A pair of these grips a round part of 43 mm h10. Datum: centre of the first screw, on the jaw's seating face; x toward the tip, y away from the seat.

- Jaw: channel 6 mm wide from x −3.5, with 1.5 mm corner radii, ending at x 10.2. M3 threads at x 0 and 6.5.
- Part: with the jaws locked, its centre lies at x 45.5, y −12.95.
- When open, a corner of the housing comes to about x −2.1, y 7.5.

The jaws lock in a fixed position, so the grip must come from spring. Finger and linkage together give about 110 N/mm (estimate), and we want 30 N on a full-size part. An oversized part may push outward with 59 N at x 45.5. The part must not slip out forward. Dry, 5 to 80 °C; 2,000 a year.

The grip is set by where the arc is cut. Its radius is 21.5 mm, the part's own, but its centre is at y −13.22, 0.27 mm beyond the part's. Locking therefore springs finger and linkage by 0.27 mm, which gives 0.27 × 110 = 30 N. The arc runs on to x 54.7, 9.2 mm past the part's widest point, so the tip hooks in by about 2 mm and stops it slipping forward.

The shank is 6 mm high and 5.94 mm wide, for the channel, with a round end that clears its corner radii. The rim is 3.3 mm thick and blends into the shank with an 8 mm radius.

The weakest section is at the second screw hole: 59 × 39 / 16.4 = 140 MPa, which C45 carries without hardening. It is milled from plate and oiled.

The first hole is countersunk. A 3 mm cap head there would stand 9 mm above the seat and strike the housing. The second hole is plain and takes a cap screw.

CAD program (FreeCAD, mm):

```python
"""Finger."""

import FreeCAD as App
import Part
from FreeCAD import Vector
from math import acos, atan2, cos, degrees, hypot, radians, sin, sqrt

CLEARANCE = 3.2
RUN = 0.03  # play of a running fit
CLOSE = 0.01  # play of the toggle's pins and pivots, which are selected to it: the fingers magnify it twelve times
BORE_FLOOR = 2.2
PIVOT_X, PIVOT_Y = 40.3, 12.25
CHANNEL = 6
CHANNEL_OUT = 2.25
FINGER_SCREW_X, FINGER_SCREW_PITCH = 5.5, 6.5
HEEL_PIN = (-4.4, -0.5)
LINK_LENGTH = 6.4
CROSSHEAD_PIN_Y = 5.5
CROSSHEAD_LENGTH = 5
PISTON_LENGTH = 5.4
MAGNET_THICKNESS = 1.5
SPIGOT_LENGTH = MAGNET_THICKNESS + 0.1
WASHER_THICKNESS = 0.8
ROD_LENGTH = 23.3
FINGER_SHANK, FINGER_THICKNESS, FINGER_TIP, FINGER_SINK = 6, CHANNEL - 2 * RUN, 54.7, 5.7
WORK_DIAMETER, WORK_X, FINGER_RIM, FINGER_BLEND, FINGER_NOSE = 43, 45.5, 3.3, 8, 0.6
SQUEEZE = 0.27  # by which finger and linkage spring when the toggle locks on the work, with a reserve for warm cheeks


def jaw_opening(crosshead_x, link=LINK_LENGTH):
    """Degrees outside parallel at which the jaws stand with the crosshead's pins there."""
    dx, dy = crosshead_x - PIVOT_X, CROSSHEAD_PIN_Y - PIVOT_Y
    span, heel = hypot(dx, dy), hypot(*HEEL_PIN)
    apart = acos((span**2 + heel**2 - link**2) / (2 * span * heel))
    return degrees(atan2(dy, dx) - apart - atan2(HEEL_PIN[1], HEEL_PIN[0]))


MAGNET_X = BORE_FLOOR + PISTON_LENGTH
WASHER_X = MAGNET_X + SPIGOT_LENGTH
ROD_X = WASHER_X + WASHER_THICKNESS
CROSSHEAD_X = ROD_X + ROD_LENGTH + CROSSHEAD_LENGTH / 2
LOST_MOTION = 3 * CLOSE / 2  # taken up under load in both eyes of a link and in the pivot
GRIP_ANGLE = radians(jaw_opening(CROSSHEAD_X, LINK_LENGTH - LOST_MOTION))
WORK_Y = round(-(PIVOT_Y + SQUEEZE + (FINGER_SCREW_X + WORK_X) * sin(GRIP_ANGLE)) / cos(GRIP_ANGLE) - CHANNEL_OUT, 2)


def plain_hole(x, diameter, depth, lead):
    """A hole down from the top of the shank, with a countersink if it has a lead."""
    along = Vector(0, 1, 0)
    hole = Part.makeCylinder(diameter / 2, depth, Vector(x, FINGER_SHANK - depth, 0), along)
    if lead:
        sink = Part.makeCone(diameter / 2, diameter / 2 + lead, lead, Vector(x, FINGER_SHANK - lead, 0), along)
        hole = hole.fuse(sink)
    return hole


def finger_outline():
    """A straight shank that runs into an arc round the work."""
    inner, outer = WORK_DIAMETER / 2, WORK_DIAMETER / 2 + FINGER_RIM
    work = Vector(WORK_X, WORK_Y, 0)

    def at_height(radius, y):
        return Vector(WORK_X - sqrt(radius**2 - (y - WORK_Y) ** 2), y, 0)

    def at_tip(radius):
        return Vector(FINGER_TIP, WORK_Y + sqrt(radius**2 - (FINGER_TIP - WORK_X) ** 2), 0)

    def arc_to_tip(start, radius):
        return Part.Arc(start, work + Vector(0, radius, 0), at_tip(radius)).toShape()

    # chamfered nose
    nose = at_height(inner, 0)
    nose_angle = atan2(nose.y - WORK_Y, nose.x - WORK_X) - FINGER_NOSE / inner
    nose_low = nose - Vector(FINGER_NOSE, 0, 0)
    nose_high = work + Vector(inner * cos(nose_angle), inner * sin(nose_angle), 0)

    # blend from the shank into the outer arc
    blend = at_height(outer + FINGER_BLEND, FINGER_SHANK + FINGER_BLEND)
    blend_start = Vector(blend.x, FINGER_SHANK, 0)
    blend_end = work + (blend - work) * (outer / (outer + FINGER_BLEND))
    blend_middle = blend + ((blend_start + blend_end) * 0.5 - blend).normalize() * FINGER_BLEND

    shank = Part.makePolygon([blend_start, Vector(0, FINGER_SHANK, 0), Vector(0, 0, 0), nose_low, nose_high])
    edges = shank.Edges + [
        arc_to_tip(nose_high, inner),
        Part.makeLine(at_tip(inner), at_tip(outer)),
        arc_to_tip(blend_end, outer),
        Part.Arc(blend_end, blend_middle, blend_start).toShape(),
    ]
    return Part.Face(Part.Wire(edges))


half = FINGER_THICKNESS / 2
finger = finger_outline().translated(Vector(0, 0, -half)).extrude(Vector(0, 0, FINGER_THICKNESS))

# round root
low, high = Vector(0, 0, -half), Vector(0, 0, half)
root = Part.Face(Part.Wire([Part.Arc(low, Vector(-half, 0, 0), high).toShape(), Part.makeLine(high, low)]))
finger = finger.fuse(root.extrude(Vector(0, FINGER_SHANK, 0))).removeSplitter()

finger = finger.cut(plain_hole(0, CLEARANCE, FINGER_SHANK, (FINGER_SINK - CLEARANCE) / 2))
finger = finger.cut(plain_hole(FINGER_SCREW_PITCH, CLEARANCE, FINGER_SHANK, 0))

result = finger.removeSplitter()
Part.show(result)
```
